Design the side of a wide clothes drawer that slides on its sides' lower edges, without metal runners. Heights are in mm from the running face, depths from the inner face of the drawer's front.

- The opening is 1,096 wide and 186 high; the drawer is 1,094 wide outside.
- The front is 22 thick and 184 high.
- The back is 16 thick. It begins at depth 412 and stands from height 16 to 178.
- A loose bottom sheet, 6 thick and 1,079 wide, lies with its underside at height 10. It is pushed in from behind.
- Contents weigh 150 N and the drawer about 80 N. It must open with less than 60 N, daily, for decades.
- Humidity ranges from 35 to 65 %.
- Each drawer has a left and a right side: 120 pieces a year.

Wear and swelling settle this piece. Oak, 12 thick and waxed, slides with a friction of about 0.2, so a full drawer needs (150 + 80) × 0.2 = 46 N. The side is 182.5 high, 1.5 lower than the front. Oak may swell 182.5 × 0.25 % × 5 points of moisture = 2.3, and there is 3.5 above it.

Every pull on the front loads the corner joints, so each end has four dovetails, 24 wide at the tip and 12 long. They lock against that pull and leave 10 of the front's thickness unbroken. The tails are 8 thick; a 4 mm shoulder on the inner face covers the round ends of routed sockets.

A groove 5 deep takes the bottom sheet and leaves 7 of wood. The lowest tail starts at height 31, well clear of it. Both ends are alike, so one pattern turned round serves left and right. Tails, shoulders and groove are routed in one set-up.

The part in CadQuery (millimetres):

```python
"""Lower drawer side. y = 0 is halfway along it, at depth 206; x = 0 is its inner face."""

import math

import cadquery as cq

FIT = 0.2                                                 # glue room in housings and recesses
PLAY = 1
DOGBONE = 2.2                                             # reliefs of inside corners
PLY = 6                                                   # panels in grooves
TAIL_W, TAIL_L, TAIL_PITCH, TAIL_ANGLE = 24, 12, 36, 8    # lap dovetails
TAIL_SHOULDER = 4
DEPTH = 480
OPENINGS = (186, 157, 137)                                # long drawers, from the floor up
DRAWER_HS = [opening - 2 * PLAY for opening in OPENINGS]
DRAWER_L = 412
DRAWER_SIDE_T = 12
BOTTOM_Z = 10
BOTTOM_GROOVE = 5
SWELL = 1.5                                               # the oak sides are so much lower than the front
AIR_GAP = 6                                               # over a drawer's back


def tail_row(start, end):
    """The middles of as many dovetails as fit between two marks."""
    count = int((end - start) // TAIL_PITCH)
    return [(start + end - (count - 1) * TAIL_PITCH) / 2 + i * TAIL_PITCH for i in range(count)]


def drawer_tails(height):
    return tail_row(BOTTOM_Z + PLY, height - AIR_GAP)


height = DRAWER_HS[0]
shoulder = DRAWER_L / 2
root = TAIL_W / 2 - TAIL_L * math.tan(math.radians(TAIL_ANGLE))   # half a tail's width at the shoulder

# Each relief lies midway between the tail's flank and the shoulder
relief_angle = math.radians((90 + TAIL_ANGLE) / 2)
relief_y = (DOGBONE - FIT / 2) * math.cos(relief_angle)
relief_z = (DOGBONE - FIT / 2) * math.sin(relief_angle)

tails = cq.Workplane("YZ", origin=(TAIL_SHOULDER, 0, 0))
reliefs = []
for way in (1, -1):
    for z in drawer_tails(height):
        tails = tails.polyline([
            (way * shoulder, z - root),
            (way * (shoulder + TAIL_L), z - TAIL_W / 2),
            (way * (shoulder + TAIL_L), z + TAIL_W / 2),
            (way * shoulder, z + root),
        ]).close()
        reliefs += [(way * (shoulder + relief_y), z + s * (root + relief_z)) for s in (1, -1)]
tails = tails.extrude(DRAWER_SIDE_T - TAIL_SHOULDER)

# A small round relief in each inside corner, so that a square mate seats
dogbones = cq.Workplane("YZ").pushPoints(reliefs).circle(DOGBONE).extrude(DRAWER_SIDE_T)

# Groove for the bottom
groove = (
    cq.Workplane("YZ")
    .center(0, BOTTOM_Z + PLY / 2)
    .rect(DEPTH + FIT, PLY + FIT)
    .extrude(BOTTOM_GROOVE)
)

result = (
    cq.Workplane("XY")
    .box(DRAWER_SIDE_T, DRAWER_L, height - SWELL, centered=(False, True, False))
    .union(tails)
    .cut(dogbones)
    .cut(groove)
)
```
